Soft skin for the first segment of a robot finger, over a touch film. In a hook grip it bears about 40 N.

Origin on the knuckle axis; x across, y to the back of the hand, z to the fingertip. The metal segment is 15.2 mm wide. Its front seat is 12.8 mm wide, from z = 7.6 to 28.5, and runs from y = -12 through -11.9 at z = 17 (rounded, 45 mm radius) to -8.3. On it lies the film, 10 mm wide and 0.2 thick, from z = 8.5 to 27.

The segment's wider head starts at z = 28.5. A hard back cover, 18 mm wide, begins at y = 7.1. The knuckle pin is 3 mm thick, and its ends stand out to x = ±8. An 11 mm wide bracket comes through the front below z = 4 as the finger moves.

The next finger is 21.4 mm away, centre to centre. 2,000 a year.

The skin must pass touch on to the film and stand being squeezed, so it is silicone, pressed in a mould as a U-shaped sleeve that goes on from the front.

It is 18 mm wide, which leaves 1.4 mm at the segment's sides and meets the back cover flush at y = 7. Over the film there is about 1.5 mm of rubber. A shallow pocket takes the film's thickness, so that the pad lies evenly on film and metal.

On the front, 28 nubs stand 0.35 mm proud in rows of three and two, 1.95 mm apart, to grip and to concentrate touch. Seven slanting ribs on each side stand 0.45 mm out. That makes 18.9 mm over all and keeps 2.5 mm to the next finger.

A window 11.6 mm wide, up to z = 4, clears the bracket. Holes of 5 mm clear the pin's projecting ends. The upper edge stops 0.05 mm short of the segment's head.

The model, in CadQuery:

```python
"""Proximal pad."""

import math
import cadquery as cq

PLAY = 0.05
FILM_T = 0.2
NUB_H = 0.35
KNUCKLE = (0, 0)
PROXIMAL_W = 15.2
SEAT_W = 12.8
HEAD_Z = 28.5
WEB_Z = (7.6, 30.1)
SPINE = ((10.3, -8.9), (8.2, 28.5))
PROXIMAL_SEAT = [(-12.1, -4), (-11.9, 17, 45), (-8.3, HEAD_Z)]
PROXIMAL_ROWS = [(-9, 9, -12.4), (0, 9, -13.3), (8, 9, -13.7), (16, 9, -13.2), (23, 8.9, -11.7), (29, 8.7, -9.8)]  # z, half width, front
PAD_RIBS = [(-8, 6, 5)] + [(-7.7 + 0.55 * k, 9.4 + 3.35 * k, 11 - 0.6 * k) for k in range(6)]  # y, z, length
PAD_FILM = (10, 20)


def turned(point, about, degrees):
    c, s, a, b = math.cos(math.radians(degrees)), math.sin(math.radians(degrees)), point[0] - about[0], point[1] - about[1]
    return about[0] + a * c - b * s, about[1] + a * s + b * c


def heading(a, b):
    return math.degrees(math.atan2(b[1] - a[1], b[0] - a[0]))


def step(point, degrees, length):
    return turned((point[0] + length, point[1]), point, degrees)


def corners(points):
    """Each corner of an outline, anticlockwise: place, radius, the heading into it and the turn that it makes."""
    if sum(a[0] * b[1] - b[0] * a[1] for a, b in zip(points, [*points[1:], points[0]])) < 0:
        points = points[::-1]
    for a, p, b in zip([points[-1], *points[:-1]], points, [*points[1:], points[0]]):
        yield p[:2], (p[2] if len(p) > 2 else 0), heading(a, p), (heading(p, b) - heading(a, p) + 180) % 360 - 180


def inset(points, by):
    """The outline moved inward."""
    return [(*step(p, way + turn / 2 + 90, by / math.cos(math.radians(turn / 2))), r and max(r - math.copysign(1, turn) * by, 0.3))
            for p, r, way, turn in corners(points)]


def sketch(points, plane):
    """A polygon on a workplane; a third number rounds that corner."""
    path = plane
    for i, (p, r, way, turn) in enumerate(corners(points)):
        half = math.radians(abs(turn) / 2)
        start = step(p, way, -r * math.tan(half))
        path = path.lineTo(*start) if i else path.moveTo(*start)
        if r:
            crown = step(p, way + turn / 2 + math.copysign(90, turn), r / math.cos(half) - r)
            path = path.threePointArc(crown, step(p, way + turn, r * math.tan(half)))
    return path.close()


def oblong(a0, a1, b0, b1, r=0):
    return [(a0, b0, r), (a1, b0, r), (a1, b1, r), (a0, b1, r)]


def side(x=0):
    """Workplane in y and z; it extrudes toward +x."""
    return cq.Workplane("YZ", origin=(x, 0, 0))


def slab(points, half=70):
    """A side outline, drawn out to both sides."""
    return sketch(points, side(-half)).extrude(2 * half)


def even(rows, count):
    """Rows at even steps, on curves that pass through the given ones and never overshoot them."""
    spans = [math.hypot(b[0] - a[0], max(abs(v - u) for u, v in zip(a[1:], b[1:]))) for a, b in zip(rows, rows[1:])]
    rates = [[(v - u) / h for u, v in zip(a, b)] for a, b, h in zip(rows, rows[1:], spans)]
    slopes = [rates[0], *([2 * p * q / (p + q) if p * q > 0 else 0 for p, q in zip(a, b)] for a, b in zip(rates, rates[1:])), rates[-1]]
    for i in range(count):
        s, k = i * sum(spans) / (count - 1), 0
        while k < len(spans) - 1 and s > spans[k]:
            s, k = s - spans[k], k + 1
        t, h = s / spans[k], spans[k]
        yield [(1 + 2 * t) * (1 - t) ** 2 * a + t * (1 - t) ** 2 * h * p + t * t * (3 - 2 * t) * b + t * t * (t - 1) * h * q
               for a, b, p, q in zip(rows[k], rows[k + 1], slopes[k], slopes[k + 1])]


def lofted(section, rows, count=16):
    """A smooth solid through the section of each row."""
    return cq.Workplane(obj=cq.Solid.makeLoft([section(*row).val() for row in even(rows, count)]))


def nubs(body, places, radius=1.0):
    """Grip nubs on the front of the body, at places in x and z."""
    face, solid = body.faces("<Y").val(), body.val()
    centres = []
    for x, z in places:
        inside = cq.Edge.makeLine(cq.Vector(x, -30, z), cq.Vector(x, 0, z)).intersect(solid)
        point = min((v.Center() for v in inside.Vertices()), key=lambda p: p.y)
        centres.append(point - face.normalAt(point) * (radius - NUB_H))
    return cq.Workplane("XY").pushPoints(centres).sphere(radius, combine=False)


def staggered(first, rows, pitch=2.0):
    """Rows of three and two nubs in turn: across, along."""
    return [(x, first + pitch * k) for k in range(rows) for x in ((-2, 2) if k % 2 else (-4, 0, 4))]


PROXIMAL_SIDE = [(-10.4, -3.6, 2.5), (-2, -7.2, 8), (*SPINE[0], 2.8), SPINE[1], (-6.8, HEAD_Z), (-10.3, 17, 45)]
SEAT_SIDE = [*PROXIMAL_SEAT, (0, HEAD_Z), (0, -4)]

PAD_EDGE = 7  # where the rubber meets the white back


def proximal_film_body(margin=0.0):
    return slab(inset(SEAT_SIDE, -FILM_T), PAD_FILM[0] / 2 + margin).intersect(slab(oblong(-20, -5, 8.5 - margin, 27 + margin)))


def proximal_pad_parts():
    plain = lofted(
        lambda z, half, y: sketch([(-half, y, 4.5), (half, y, 4.5), (half, 10), (-half, 10)], cq.Workplane("XY", origin=(0, 0, z))),
        PROXIMAL_ROWS, 10)
    body = plain.union(nubs(plain, staggered(6.5, 11, 1.95)))
    for y, z, length in PAD_RIBS:
        middle = step((y, z), -30, length / 2)
        body = body.union(side(-9.45).pushPoints([middle]).slot2D(length + 1.2, 1.2, -30).extrude(2 * 9.45))
    room = (
        slab([(-10.4, -12), (12, -12), (12, 31), (-6.1, 31), *PROXIMAL_SIDE[-1:]], PROXIMAL_W / 2)
        .union(slab([(-12, WEB_Z[0] - 0.1), PROXIMAL_SEAT[1], (-7.5, 31), (0, 31), (0, WEB_Z[0] - 0.1)], SEAT_W / 2))
        .union(proximal_film_body(0.2))
        .union(sketch(oblong(-5.8, 5.8, -14, 4, 1), cq.Workplane("XZ")).extrude(16))  # the knuckle bracket shows here
        .union(cq.Workplane("YZ", origin=(-10, *KNUCKLE)).circle(5 / 2).extrude(20))
    )
    trim = [(-30, 1), (-12, -4.4, 10), (-1, -8.1, 14), (PAD_EDGE, -8.2), (PAD_EDGE, HEAD_Z - PLAY), (-30, HEAD_Z - PLAY)]
    return body, room, slab(trim)


body, room, trim = proximal_pad_parts()
result = body.intersect(trim).cut(room)
```
